The camera head of a floor-standing scanner hangs forward from its column on a hollow neck. Its underside is still open. Close it, and tie the two side plates together; 40 a year.

The side plates are 3 mm aluminium, 426 mm apart inside, and get welded. Measure from the line where the neck's slope meets the head's level floor:

- The neck drops at 43 degrees from there to the column's top, 323 mm lower.
- The head's front cover stands upright 401 mm ahead. Two M4 screws hold it, 155 mm either side of the middle and 52 mm above the floor's underside.
- A small laser hangs below the floor on two M4 screws, 299 mm ahead, 188 and 204 mm left of the middle. Its lead comes through at 265 mm ahead, 190 mm left.

Expect a 100 N sideways push at the head's front. The underside is in plain view.

One sheet can do all of it: 1.5 mm 5052-H32, laser-cut and folded twice. The alloy takes the 2 mm bend radius and welds to the side plates. A single piece also leaves no seam at the bend that people look up at.

The middle is the head's floor. At the rear the sheet bends down by 43 degrees and runs 472 mm along the neck, ending 0.5 mm short of the column's top level. At the front it turns up by 90 degrees into a 75 mm flange, against which the cover lies.

Welded along both sides, the sheet works in shear: 100 N over 426 x 1.5 mm is under 0.2 MPa, so thickness is a matter of handling and welding.

A 1.5 mm sheet is too thin to tap, so four 5.4 mm holes take self-clinching M4 nuts, two for the cover and two for the laser. An 8 mm hole with a grommet passes the lead.

The model, in CadQuery:

```python
"""Throat. The underside of neck and head, with the flange that takes the front cover, here called the mask.

It is drawn where it stands in the scanner: z = 0 is the ground, x = 0 the middle, and ahead is -y.
The line that the brief measures from lies at y = 2.7, z = 1608, on the sheet's underside.
"""

import math
import cadquery as cq

SIDES = (1, -1)  # right, then left
CLINCH_HOLE = 5.4  # for an M4 self-clinching nut
SKIN = 1.5  # thickness of the sheet
BEND_R = 2
SETBACK = SKIN + BEND_R


def sin(degrees):
    return math.sin(math.radians(degrees))


def cos(degrees):
    return math.cos(math.radians(degrees))


def tan(degrees):
    return math.tan(math.radians(degrees))


COLUMN_X = 216
FRONT_Y = 18
LEAN, KNEE_Z, COLUMN_TOP = 25, 575, 1285
HEAD_Y = -400
HEAD_FLOOR_Z = 1608
NECK_SLOPE = 43
CHEEK_T = 3
MASK_T = 2
MASK_SCREWS = [(s * 155, 1660) for s in SIDES]  # x, z
LASER_X, LASER_Y = -196, -312
LASER_SCREWS = [(LASER_X + s * 8, LASER_Y + 16) for s in SIDES]
LASER_CABLE_XY = (-190, -262)


def on_bend(centre, radius, angle):
    """(y, z) of a point on a bend; the angle runs from straight up towards the rear."""
    return (centre[0] + radius * sin(angle), centre[1] + radius * cos(angle))


THROAT_FRONT = FRONT_Y + (COLUMN_TOP - KNEE_Z) * tan(LEAN)
THROAT_TOP = THROAT_FRONT - (HEAD_FLOOR_Z - COLUMN_TOP) / tan(NECK_SLOPE)  # y at which the neck meets the head's floor
CHEEK_X, MASK_Y = COLUMN_X - CHEEK_T, HEAD_Y + MASK_T

knee = BEND_R * tan(NECK_SLOPE / 2)
front, rear = MASK_Y + SETBACK, THROAT_TOP - knee
neck_length = (HEAD_FLOOR_Z - COLUMN_TOP - 0.5) / sin(NECK_SLOPE) - knee
front_bend = (front, HEAD_FLOOR_Z + SETBACK)
rear_bend = (rear, HEAD_FLOOR_Z - BEND_R)

# The folded sheet, from its section
throat = (
    cq.Workplane("YZ")
    .moveTo(*on_bend(front_bend, SETBACK, 270))
    .threePointArc(on_bend(front_bend, SETBACK, 225), on_bend(front_bend, SETBACK, 180))
    .lineTo(*on_bend(rear_bend, BEND_R, 0))
    .threePointArc(on_bend(rear_bend, BEND_R, NECK_SLOPE / 2), on_bend(rear_bend, BEND_R, NECK_SLOPE))
    .polarLine(neck_length, -NECK_SLOPE)
    .polarLine(SKIN, 90 - NECK_SLOPE)
    .lineTo(*on_bend(rear_bend, SETBACK, NECK_SLOPE))
    .threePointArc(on_bend(rear_bend, SETBACK, NECK_SLOPE / 2), on_bend(rear_bend, SETBACK, 0))
    .lineTo(*on_bend(front_bend, BEND_R, 180))
    .threePointArc(on_bend(front_bend, BEND_R, 225), on_bend(front_bend, BEND_R, 270))
    .vLine(75)
    .hLine(-SKIN)
    .close()
    .extrude(CHEEK_X, both=True)
)

mask_holes = (
    cq.Workplane("XZ", origin=(0, MASK_Y, 0))
    .pushPoints(MASK_SCREWS)
    .circle(CLINCH_HOLE / 2)
    .extrude(-SKIN)
)
floor = cq.Workplane("XY", origin=(0, 0, HEAD_FLOOR_Z))
laser_holes = floor.pushPoints(LASER_SCREWS).circle(CLINCH_HOLE / 2).extrude(SKIN)
cable_hole = cq.Workplane("XY", origin=(0, 0, HEAD_FLOOR_Z)).center(*LASER_CABLE_XY).circle(8 / 2).extrude(SKIN)

result = throat.cut(mask_holes).cut(laser_holes).cut(cable_hole)
```
